For launch, each folded part of a satellite is held down by a long M3 screw, which is later cut below the part. This piece sits on the part, carries the screw's head and must keep the stub captive.
- The part's face is the datum. Its hole is 6.1 mm wide and straight for at least 4.9 mm.
- Screw head: 5.5 mm across, 3 mm high. Tension: 2 kN.
- Once cut, the screw must be lifted 10 mm and stay there. The spring for this is 4.2 mm across, 20 mm long when free and 5.2 mm when solid.
- A hollow M8 screw, 4 mm long, closes the top. A key passes through it, the head doesn't.
- Vacuum; 18 a year.

The hard spot is under the screw's head. The spring needs a 4.5 mm pocket there, so the 5.5 mm head bears on a ring of only 7.85 mm²: 2,000 / 7.85 = 255 MPa. That is close to the yield of 6061, so I take 7075-T6, with about twice the strength. But a head's lower edge is rounded, and the standard lets its flat bearing face shrink to 5.07 mm. That would leave 4.28 mm² and 467 MPa, too near the 500 MPa or so at which 7075-T6 yields. So the screws' heads are gauged, and only those with a bearing face of at least 5.2 mm are used: 5.33 mm² and 375 MPa.

Everything lies on one axis, so it is turned from bar. An 11 mm body stands on the part and spreads the pull to about 30 MPa. A 6 mm spigot, 4.5 mm long, centres it in the hole, with a little room for adhesive.

The head's seat is 4.5 mm above the face. The spring's pocket goes 7 mm down from it, into the spigot, so the spring still has almost 2 mm before it is solid. Above the seat, the 6.75 mm bore leaves the 3 mm head its 10 mm of lift, and the M8 screw closes it above that. That makes the piece 26 mm long, with 1.5 mm of wall round the thread. The thread runs 2 mm deeper than the M8 screw, so that screw is set flush with the top and held by thread lock: driven to the end, it would take 2 mm of the lift.

The part in build123d (millimetres):

```python
"""Tie catcher. The tie's head bears on its seat, over the spring's pocket. A hollow lock screw closes it: the key passes, the head doesn't."""

from build123d import *

TIE_HEAD = (5.5, 3)
TIE_LIFT = 10
CATCHER_D, CATCHER_SPIGOT, CATCHER_SEAT, CATCHER_POCKET, CATCHER_WAY, LOCK_SCREW = 11, (6, 4.5), 4.5, (4.5, 7), 3.2, (8, 4)
PITCH = {3: 0.5, 4: 0.7, 5: 0.8, 6: 1, 8: 1.25}
DOWN = (Align.CENTER, Align.CENTER, Align.MAX)


def tapped(seats, d, depth):
    """Blind threads; the tap drill goes three pitches further."""
    with Locations(*seats):
        Cylinder(d / 2, depth, align=DOWN, mode=Mode.SUBTRACT)
        Cylinder((d - PITCH[d]) / 2, depth + 3 * PITCH[d], align=DOWN, mode=Mode.SUBTRACT)


def outline(points, mode=Mode.ADD):
    turning = sum(a[0] * b[1] - a[1] * b[0] for a, b in zip(points, points[1:] + points[:1]))
    return Polygon(*(points if turning > 0 else points[::-1]), align=None, mode=mode)


def turned(*profile):
    """A half section (radius, z), for revolve."""
    with BuildSketch(Plane.XZ) as half:
        outline(list(profile))
    return half.sketch


CATCHER_ROOF = CATCHER_SEAT + TIE_LIFT + TIE_HEAD[1]
CATCHER_FLOOR, CATCHER_TOP = CATCHER_SEAT - CATCHER_POCKET[1], CATCHER_ROOF + LOCK_SCREW[1]

r, (spigot, deep), pocket, bore = CATCHER_D / 2, CATCHER_SPIGOT, CATCHER_POCKET[0] / 2, (LOCK_SCREW[0] - PITCH[LOCK_SCREW[0]]) / 2
with BuildPart() as part:
    revolve(turned((CATCHER_WAY / 2, -deep), (spigot / 2 - 0.3, -deep), (spigot / 2, 0.3 - deep), (spigot / 2, 0), (r, 0), (r, CATCHER_TOP), (bore, CATCHER_TOP), (bore, CATCHER_SEAT),
                   (pocket, CATCHER_SEAT), (pocket, CATCHER_FLOOR), (CATCHER_WAY / 2, CATCHER_FLOOR)), Axis.Z)
    tapped([Pos(0, 0, CATCHER_TOP)], LOCK_SCREW[0], LOCK_SCREW[1] + 2)

result = part.part
```
